The laser scanner of an indoor robot sits in a window of a horizontal frame plate and has to come out downward for service. Design the piece that carries it from below. Datum: the window's centre, at the frame plate's underside.

- Window: 79 x 79 mm, corner radius 10.
- Frame plate: M4 nuts at 50 mm left and right of centre, open from below.
- Scanner: 190 g, base 77 x 77, four M3 threads on a 62 mm square. It stands on 3 mm spacers above the datum.
- Its cable leaves the middle of its base, straight down.
- Another bracket's foot begins 40 mm ahead of centre.
- 2,000 a year.

The piece only has to bridge a 79 mm window under a 190 g scanner, so a flat plate will do. I laser-cut it from 1.9 mm aluminium 5052-H32 and tumble it to take off the edges.

It is 116 mm wide, which laps the frame plate by 18.5 mm on each side and leaves 8 mm from the M4 holes to the ends. Fore and aft it is 74 mm. That keeps 3 mm from the neighbouring foot and still leaves 6 mm outside the scanner's screw centres. It therefore bears on the frame at its two ends only.

Four 3.4 mm holes on the 62 mm square take the scanner's screws from below, and two 4.5 mm holes take the frame's. A 40 mm hole in the middle lets the cable out with its plug. Undo two screws and the scanner comes down on its plate.

The part in build123d (millimetres):

```python
"""Lidar plate. z = 0 is its underside; the datum lies on its top, at z = 1.9."""

from build123d import *

SIDES = (1, -1)  # right, left


def paired(*points):
    """Each point and its twin on the left."""
    return [(side * x, *rest) for x, *rest in points for side in SIDES]


MEDIUM = 1.9
CLEAR = {2.9: 3.3, 3: 3.4, 3.5: 4.1, 4: 4.5, 5: 5.5, 6: 6.6}
LIDAR_SCREWS = paired((31, -31), (31, 31))
LIDAR_PLATE_SCREWS = paired((50, 0))


def patch(plane, centres, width, height=None, radius=0):
    """Circles, or rectangles with round corners, on a plane."""
    with BuildSketch(plane) as sketch:
        with Locations(*centres):
            if height is None:
                Circle(width / 2)
            elif radius >= min(width, height) / 2:
                SlotOverall(max(width, height), min(width, height), rotation=90 * (height > width))
            elif radius:
                RectangleRounded(width, height, radius)
            else:
                Rectangle(width, height)
    return sketch.sketch


def pierce(sketch, reach=600):
    """Cuts the sketch through the piece that is being built, reach to each side."""
    extrude(sketch, amount=reach, both=True, mode=Mode.SUBTRACT)


def holes(centres, d, plane=Plane.XY):
    pierce(patch(plane, centres, d))


with BuildPart() as plate:
    extrude(patch(Plane.XY, [(0, 0)], 116, 74, 10), amount=MEDIUM)
    holes([(0, 0)], 40)
    holes(LIDAR_SCREWS, CLEAR[3])
    holes(LIDAR_PLATE_SCREWS, CLEAR[4])

result = plate.part
```
